The hub you are designing carries a roll of labels that lies flat: up to 280 mm across, 3 kg, on a 40 mm core. It turns on a fixed upright spindle and starts and stops 100 times a minute, at up to 160 rpm.

Heights are above the mounting plate. Two 6001 bearings (12 × 28 × 8) sit on the spindle from 10 to 18 and from 26 to 34. The roll rests on a 3 mm disc with a 40.2 mm centre hole, whose top is at 22; the hub carries this disc. Above the bearings the spindle is 12 mm thick up to 41, then 8.

A felt ring 30 mm across and 3 mm thick is pressed down on the hub with 29 N, as a drag. Its underside is at 47. A rubber brake pad, from 12 to 18 high, meets the hub 32 mm from the axis with about 38 N.

Cores must hold without tools; they vary by a few tenths. Forty a year.

Bearings, core, disc, drag and brake all share one axis, so the hub is turned from acetal: light for the constant starts, smooth for cores and felt, and untouched by damp.

One 27.9 mm bore takes both bearings, whose outer rings press in by 0.1 mm. Bore and flange rim are cut in the same chucking, so the brake pad sees a true surface. The core seat is 39.8 mm, which leaves a 6 mm wall round the bearings.

The flange is 64 mm across and runs from 12 to 19 mm high. Its rim faces the whole pad, and the disc sits on top, held by three screws on a 55 mm circle.

Above the bearings the bore narrows to 14 mm, clear of the spindle. That leaves a floor for the felt at 47 mm, in a 32 mm pocket.

Three 8 mm holes at 41 mm height take press-in ball plungers. The plungers end 0.6 mm inside a 40 mm core's bore, and their sprung balls reach across that gap, so they grip cores that vary.

The part in CadQuery (millimetres):

```python
"""Reel hub. Takes a 40 mm roll core; two 6001 bearings in one bore, the drag in the pocket above."""

from math import cos, radians, sin
import cadquery as cq


def polar(r, angle, about=(0, 0)):
    """The place at a radius and an angle from another."""
    return about[0] + r * cos(radians(angle)), about[1] + r * sin(radians(angle))


DECK_T = 10
WEB_Z = 22
BEARING_6001 = (12, 28, 8)
HOUSING_TOP = 16
HOUSING_LIP = 2
HOUSING_LIP_D = 24
BEARING_Z = (HOUSING_LIP - DECK_T, HOUSING_TOP - BEARING_6001[2])
SPINDLE_NUT_H = 5
SPINDLE_SLEEVE = (12.2, 16, 5)
DISC_T = 3
DISC_CIRCLE = 55
CORE_SMALL = 40
CORE_PLAY = 0.2
GRIP = (8, 9)
GRIP_PROUD = 0.6
GRIP_Z = 41
GRIP_ANGLES = (30, 150, 270)
HUB_TOP = 62
HUB_FLANGE = (64, 7)
HUB_LIP_D = 14
HUB_POCKET = 32
DRAG_FELT_Z = 47
HUB_Z = SPINDLE_NUT_H + SPINDLE_SLEEVE[2]
REEL_BEARING_Z = (HUB_Z, HUB_Z + BEARING_Z[1] - BEARING_Z[0])
HUB_BORE_TOP = REEL_BEARING_Z[1] + BEARING_6001[2]
DISC_SCREWS = [polar(DISC_CIRCLE / 2, 120 * k) for k in range(3)]

FLANGE_TOP = WEB_Z - DISC_T  # the disc sits on it
FLANGE_BOTTOM = FLANGE_TOP - HUB_FLANGE[1]


def grip_seats(core):
    """The floors of the three holes for the sprung balls in a seat for a core; z points outward."""
    r = core / 2 - GRIP_PROUD - GRIP[1]
    return [cq.Plane(origin=(*polar(r, angle), GRIP_Z), xDir=(0, 0, -1), normal=(*polar(1, angle), 0)) for angle in GRIP_ANGLES]


flange_d, seat, hub, relief = HUB_FLANGE[0], BEARING_6001[1] - 0.1, CORE_SMALL - CORE_PLAY, HUB_BORE_TOP + 1
section = [(seat, HUB_Z), (hub, HUB_Z), (hub, FLANGE_BOTTOM), (flange_d, FLANGE_BOTTOM), (flange_d, FLANGE_TOP), (hub, FLANGE_TOP), (hub, HUB_TOP),
           (HUB_POCKET, HUB_TOP), (HUB_POCKET, DRAG_FELT_Z), (HUB_LIP_D, DRAG_FELT_Z), (HUB_LIP_D, relief), (HOUSING_LIP_D, relief),
           (HOUSING_LIP_D, HUB_BORE_TOP), (seat, HUB_BORE_TOP)]

part = (
    cq.Workplane("XZ")
    .polyline([(d / 2, z) for d, z in section])
    .close()
    .revolve(360, (0, 0), (0, 1))
)
part = part.faces("<Z").edges("%CIRCLE").chamfer(0.5)
part = part.faces(">Z").edges("%CIRCLE").edges(cq.selectors.RadiusNthSelector(-1)).chamfer(1)

for plane in grip_seats(CORE_SMALL):
    part = part.cut(cq.Workplane(plane).circle(GRIP[0] / 2).extrude(2 * GRIP[1]))

part = part.cut(cq.Workplane("XY").pushPoints(DISC_SCREWS).circle(3 / 2).extrude(HUB_TOP))

result = part
```
